Design one of two crossing levers for a hand tool that pushes two chain rollers together, 50,000 a year.

Datum: the pivot axis, in the face where the levers touch. From outside, x runs toward the hand, y toward the roller.

- Pivot: plain 7.4 mm pin.
- Roller: 7.8 mm, centred at (−28.5, 6.5). The next is at (−34, −5), and the tip passes between them. The chain is 2.18 mm wide inside, centred on the datum face.
- Hand: 300 N, 90 mm out, in the datum face. The roller returns 960 N.
- Spring: a 1.4 mm wire hooks in at (19.5, 1.2).
- Opening stop: a 4 mm wide arc slot through the other lever, on a 7.6 mm radius. At full opening its ends are centred at −48.5° and −78.5°. Only the spring loads it.
- A soft sleeve, moulded on beyond x = 28, must not creep.

Expect oil and damp.

Tip and hand both work in the datum face, but the hub must lie beside it. So I press the lever from 3 mm C45 strip and bend it over by 1.5 mm on each side of the 23 mm hub.

The tip is milled to 1.8 mm, equally from both faces, to enter the chain. Its seat has a 4.2 mm radius for the 7.8 mm roller, and is 4.3 mm wide at the bottom, where the rollers leave 4.9 mm.

The jaw is most stressed at its throat, 8.9 mm wide. There 960 N × 14.4 mm gives about 350 MPa, too near the yield of soft C45, so the lever is hardened, then blackened.

The pivot hole is reamed to 7.5 mm. The stop is a 3.6 mm stud at −47°, half-sheared 1.2 mm out of the plate, so it costs no extra piece. The spring hole is 2 mm, drilled. Three 4 mm holes lock the sleeve on.

CAD program (CadQuery, mm):

```python
"""Lever."""

from math import cos, radians, sin, sqrt, tan
import cadquery as cq

PLATE = 3  # cold-rolled strip
HUB_R = 11.5
PIVOT_HOLE = 7.5  # reamed
SEAT_R = 4.2  # takes the 7.8 roller of a 1/2 inch bicycle chain (ISO 9633)
JAW = [(-5, 0.8, 0), (-19.5, 0.8, 6), (-23, 3, 4), (-26, 3, 5), (-30, 2.1, SEAT_R), (-34.5, 7.6, 1.5),  # x, y, radius
       (-34.5, 1.5, 4), (-28.5, -4.5, 25), (-13, -9.5, 60), (-3, -HUB_R, 25), (0, -HUB_R, 0)]
HANDLE = [(5, 7, 0), (47, 7.5, 150), (81, -2.5, 110), (108, -16.5, 25), (121.5, -19, 7),  # inside the grip
          (124.5, -24.5, 2), (120.5, -29.5, 7), (108.5, -30.8, 30), (62.5, -9.5, 140), (28, -4.5, 70), (5, -5, 0)]
THROAT_R, NECK_R = 7.5, 6
TIP_X = -25.6
TIP = 1.8  # enters an 11/128 inch chain, 2.18 wide inside
JAW_JOGGLE, HANDLE_JOGGLE = (16.5, 180), (27.5, 15)  # distance of its middle from the pivot, and direction
RAMP_ANGLE = 16
BEND_R = 2 * PLATE
RAMP_RUN = PLATE / 2 / tan(radians(RAMP_ANGLE))
SPRING_HOLE_D, SPRING_HOLE = 2, (19.5, 1.2)
KEY_HOLE_D, KEY_HOLES = 4, [(42, 0), (70, -6.5), (100, -19.5)]  # the grip flows through them and is keyed on
STUD_D, STUD_ORBIT, STUD_ANGLE = 3.6, 7.6, -47
STUD_H = 1.2  # half-sheared opening stop on the front lever, as high as its pit is deep
REACH = 130  # past the end of a handle


def rounded(path, corners):
    """Continue a path round the inner ones of a list of corners with their radii."""
    for before, (x, y, radius), after in zip(corners, corners[1:], corners[2:]):
        corner = cq.Vector(x, y)
        back = (cq.Vector(*before[:2]) - corner).normalized()
        ahead = (cq.Vector(*after[:2]) - corner).normalized()
        run = radius / tan(back.getAngle(ahead) / 2)
        start, end = corner + back * run, corner + ahead * run
        path = path.lineTo(start.x, start.y).tangentArcPoint((end.x, end.y), relative=False)
    return path


def hub_fillet(start, end, radius):
    """Where a fillet between the hub and an edge that leaves it touches the hub and the edge."""
    start, end = cq.Vector(*start[:2]), cq.Vector(*end[:2])
    along = (end - start).normalized()
    foot = start - along * start.dot(along)  # the edge's nearest point to the pivot
    outward = foot.normalized()
    height = foot.Length + radius
    center = outward * height + along * sqrt((HUB_R + radius) ** 2 - height ** 2)
    on_hub = center * (HUB_R / (HUB_R + radius))
    on_edge = center - outward * radius
    return (on_hub.x, on_hub.y), (on_edge.x, on_edge.y)


def lever_outline():
    """The closed outline of jaw, hub and handle, counterclockwise from the throat."""
    throat_hub, throat_jaw = hub_fillet(JAW[0], JAW[1], THROAT_R)
    upper_hub, upper_handle = hub_fillet(HANDLE[0], HANDLE[1], NECK_R)
    lower_hub, lower_handle = hub_fillet(HANDLE[-1], HANDLE[-2], NECK_R)
    outline = rounded(cq.Workplane("XY").moveTo(*throat_jaw), JAW)
    outline = (
        outline.lineTo(*JAW[-1][:2])
        .tangentArcPoint(lower_hub, relative=False)
        .tangentArcPoint(lower_handle, relative=False)
    )
    return (
        rounded(outline, HANDLE[::-1])
        .lineTo(*upper_handle)
        .tangentArcPoint(upper_hub, relative=False)
        .tangentArcPoint(throat_hub, relative=False)
        .tangentArcPoint(throat_jaw, relative=False)
        .close()
    )


def joggled(joggle):
    """A wide sheet that steps down from the hub's level to the middle plane of the tool."""
    at, direction = joggle
    top, bottom = at - RAMP_RUN / 2, at + RAMP_RUN / 2
    shift = PLATE / 2 * tan(radians(RAMP_ANGLE / 2))
    upper = [(-5, PLATE, 0), (top + shift, PLATE, BEND_R + PLATE),
             (bottom + shift, PLATE / 2, BEND_R), (REACH, PLATE / 2, 0)]
    lower = [(REACH, -PLATE / 2, 0), (bottom - shift, -PLATE / 2, BEND_R + PLATE),
             (top - shift, 0, BEND_R), (-5, 0, 0)]
    profile = rounded(cq.Workplane("XZ").moveTo(*upper[0][:2]), upper)
    profile = profile.lineTo(*upper[-1][:2]).lineTo(*lower[0][:2])
    return (
        rounded(profile, lower)
        .lineTo(*lower[-1][:2])
        .close()
        .extrude(REACH, both=True)
        .rotate((0, 0, 0), (0, 0, 1), direction)
    )


def plain_lever():
    """What both levers share."""
    # tip, thinned from both faces
    tip_cuts = (
        cq.Workplane("XZ")
        .pushPoints([(TIP_X - HUB_R / 2, side * (TIP + PLATE) / 2) for side in (1, -1)])
        .rect(HUB_R, PLATE)
        .extrude(HUB_R, both=True)
    )
    return (
        joggled(JAW_JOGGLE)
        .union(joggled(HANDLE_JOGGLE))
        .intersect(lever_outline().extrude(2 * PLATE, both=True))
        .cut(tip_cuts)
        .copyWorkplane(cq.Workplane("XY", origin=(0, 0, PLATE)))
        .pushPoints([(0, 0)])
        .hole(PIVOT_HOLE)
        .pushPoints([SPRING_HOLE])
        .hole(SPRING_HOLE_D)
        .pushPoints(KEY_HOLES)
        .hole(KEY_HOLE_D)
    )


stud = (
    cq.Workplane("XY")
    .center(STUD_ORBIT * cos(radians(STUD_ANGLE)), STUD_ORBIT * sin(radians(STUD_ANGLE)))
    .circle(STUD_D / 2)
    .extrude(STUD_H)
)
lever = (
    plain_lever()
    .union(stud.translate((0, 0, -STUD_H)))
    .cut(stud.translate((0, 0, PLATE - STUD_H)))
)

result = lever
```
